Two upright plates carry the front axle ahead of a lifter's body; design one that fits either side. In mm, x forward and z up from a point on the floor:

- It is welded to the front wall at x 1,500, with a beam behind the wall from z 158 to 385, and to a cross plate at x 1,892 to 1,900, z 130 to 345.
- A round axle housing, Ø90, is welded in at (1,800, 205) and pushes up with as much as 18 kN.
- A ram lies across the machine with its axis at (1,670, 215). It has a Ø30 rod, a 100 square flange and M10 threads at ±38 both ways. It bolts to the inner face, comes in from below with its rod through the plate, and thrusts with 22.6 kN.
- A bonnet takes M6 screws at (1,560, 368) and (1,780, 368). Its underside falls 20° from z 513 at x 1,504.

Site use, wet. 300 a year.

Thickness follows from the ram, which pushes across the plate. Between the front wall and the ram's flange there are only 120 mm. If that strip took all 22.6 kN, it would bend by 22.6 × 0.06 = 1.36 kN m. In a plate 235 high and 15 thick that is 154 N/mm², fair for S355.

The axle's 18 kN acts in the plate's own plane. A 36 mm slot, open at the bottom, lets the ram be lifted in with its rod through the plate. It leaves 152 mm of height above it, and 18 kN at 130 mm gives about 40 N/mm² there.

The blank is laser-cut. Four 11 mm holes take the ram's screws, the housing's hole has 0.3 mm of room for welding, and the bonnet's two M6 holes are tapped in the plate. The top runs level at z 385 and drops to 345 at the front, under the sloping bonnet. The outline is broken by 0.3 for paint.

CAD program (build123d, mm):

```python
"""Nose plate, drawn lying flat: x is as in the brief, y is the brief's height z, and the thickness runs up z."""

import math
from collections import namedtuple
from build123d import *

def tan(angle):
    return math.tan(math.radians(angle))


def grid(xs, ys, centre=(0, 0)):
    return [(centre[0] + x, centre[1] + y) for x in xs for y in ys]


def both(size):
    return -size, size


BODY_FRONT = 1500
FLOOR_Z = 150
NOSE_T = 15
NOSE_FRONT = 1900
NOSE_LOW = 130
NOSE_TOP = 385
NOSE_TIP = 345
BONNET_TAPS = [(1560, 368), (1780, 368)]
CLEAR = {3: 3.4, 4: 4.5, 5: 5.5, 6: 6.6, 8: 9, 10: 11, 12: 13.5}  # ISO 273 clearance holes
AXLE = (1800, 205)
HOUSING_D = 90
SHIFT = 75
SHIFT_AT = (1670, 215)
SHIFT_SCREWS = grid(both(38), both(38), SHIFT_AT)
Ram = namedtuple("Ram", "bore rod tube stroke closed pin eye base_wide rod_wide neck block nose", defaults=[90, 7])
SHIFT_RAM = Ram(50, 30, 60, 2 * SHIFT, 0, 0, 100, 0, 0, 0)  # flange mounted
WELD_GAP = 0.3  # round a boss in its cut hole
EDGE_BREAK = 0.3  # brushed or ground by hand on cut plates and tubes that are too large or flimsy for the tumbler, before welding and coating


def outline(*corners):
    """A face through corners, anticlockwise: (x, y) is sharp, (x, y, r) is rounded, and a lobe is an ear about its centre."""
    runs = []
    for a, b in zip(corners, corners[1:] + corners[:1]):
        ra, rb = (c[2] if len(c) == 4 else 0 for c in (a, b))
        span = Vector(b[:2]) - Vector(a[:2])
        way = span.normalized().rotate(Axis.Z, math.degrees(math.asin((ra - rb) / span.length)))
        out = Vector(way.Y, -way.X)
        runs.append([Vector(a[:2]) + out * ra, Vector(b[:2]) + out * rb, way])
    for corner, before, after in zip(corners, runs[-1:] + runs, runs):
        if len(corner) == 3:
            back = corner[2] * tan(before[2].get_angle(after[2]) / 2)
            before[1], after[0] = before[1] - before[2] * back, after[0] + after[2] * back
    edges = []
    for corner, before, after in zip(corners, runs[-1:] + runs, runs):
        if len(corner) > 2:
            edges.append(Edge.make_tangent_arc(before[1], before[2], after[0]))
        edges.append(Edge.make_line(after[0], after[1]))
    face = Face(Wire(edges))
    return face if face.normal_at().Z > 0 else -face


def break_edges(plate):
    """Round the outline of a flat plate, on both faces."""
    faces = plate.faces().sort_by(Axis.Z)
    chamfer(faces[0].outer_wire().edges() + faces[-1].outer_wire().edges(), EDGE_BREAK)


def holes(d, spots, on=Plane.XY):
    with Locations(on), Locations(*spots):
        Hole(d / 2)


with BuildPart() as plate:
    with BuildSketch():
        add(outline((BODY_FRONT, FLOOR_Z), (BODY_FRONT + 60, NOSE_LOW), (NOSE_FRONT, NOSE_LOW), (NOSE_FRONT, NOSE_TIP), (NOSE_FRONT - 90, NOSE_TOP), (BODY_FRONT, NOSE_TOP)))
        with Locations((SHIFT_AT[0], NOSE_LOW)):  # the shift ram is lifted into this slot
            SlotCenterToCenter(2 * (SHIFT_AT[1] - NOSE_LOW), SHIFT_RAM.rod + 6, rotation=90, mode=Mode.SUBTRACT)
    extrude(amount=NOSE_T)
    holes(HOUSING_D + WELD_GAP, [AXLE])
    holes(CLEAR[10], SHIFT_SCREWS)
    holes(6, BONNET_TAPS)
    break_edges(plate)

result = plate.part
```
